Inside an exoskeleton's corset, a metal clamping plate faces the wearer's lower back. He can't feel pressure there, so sores are a real danger. Design the cushion between plate and back.

The plate is 88 wide, 150 high and flat, with corners of 8 mm radius and a window of 40 × 94 in its middle. Four screw heads stand on it, 7.6 across and 2.2 high. From the plate's centre they are at x ±32, at z −56 and z +66. They must stay within reach of a key once the cushion is on.

At the drives' peak the back may press with up to 1,070 N for a moment. Sessions last two hours, against clothing and sweat. One per machine, 30 a year.

No edge or screw of the plate may reach the skin. The pad is therefore larger than the plate, 104 × 164 mm, and covers its edges by 8 mm at the sides and 7 at the ends. Its corners are rounded by 6 mm.

It is cut from 10 mm foam sheet and bonded to the plate. Four 12 mm holes lie over the screw heads. A key passes through them, and the heads sit 7.8 mm below the surface. The plate's window is bridged, so the back meets one even face but for the four holes.

At the peak the foam sees 1,070 N over the plate's 9,000 mm² or so, which is about 120 kPa. The back also bulges into the open holes, so the foam's sinking and that bulge together must stay under 7.8 mm at this load, or a screw head reaches him. That is to be tested along with the grade's comfort over two hours.

CAD program (FreeCAD, mm):

```python
"""Lumbar pad, lying flat: its x and y are the brief's x and z from the plate's centre, and z = 0 is the face bonded to the plate."""

import FreeCAD as App
import Part
from FreeCAD import Vector

LUG_TOP = 82
FRAME_H = 40
FRAME_Z = LUG_TOP + FRAME_H / 2
RAIL_Z = (224, 310.5)
CORSET_BOLT_X = (-32, 32)
CORSET_BOLTS = [(x, z) for z in (FRAME_Z, RAIL_Z[0]) for x in CORSET_BOLT_X]  # the plate's four screws: x, and height above the hips' axis
LUMBAR_PAD = (104, 164, 10, 158)
LUMBAR_HOLES = [(x, z - LUMBAR_PAD[3]) for x, z in CORSET_BOLTS]

width, height, thickness = LUMBAR_PAD[:3]
pad = Part.makeBox(width, height, thickness, Vector(-width / 2, -height / 2, 0))
corners = [e for e in pad.Edges if e.BoundBox.ZLength > thickness / 2]
pad = pad.makeFillet(6, corners)

holes = [Part.makeCylinder(6, thickness + 2, Vector(x, y, -1)) for x, y in LUMBAR_HOLES]
pad = pad.cut(holes)

result = pad
Part.show(result)
```
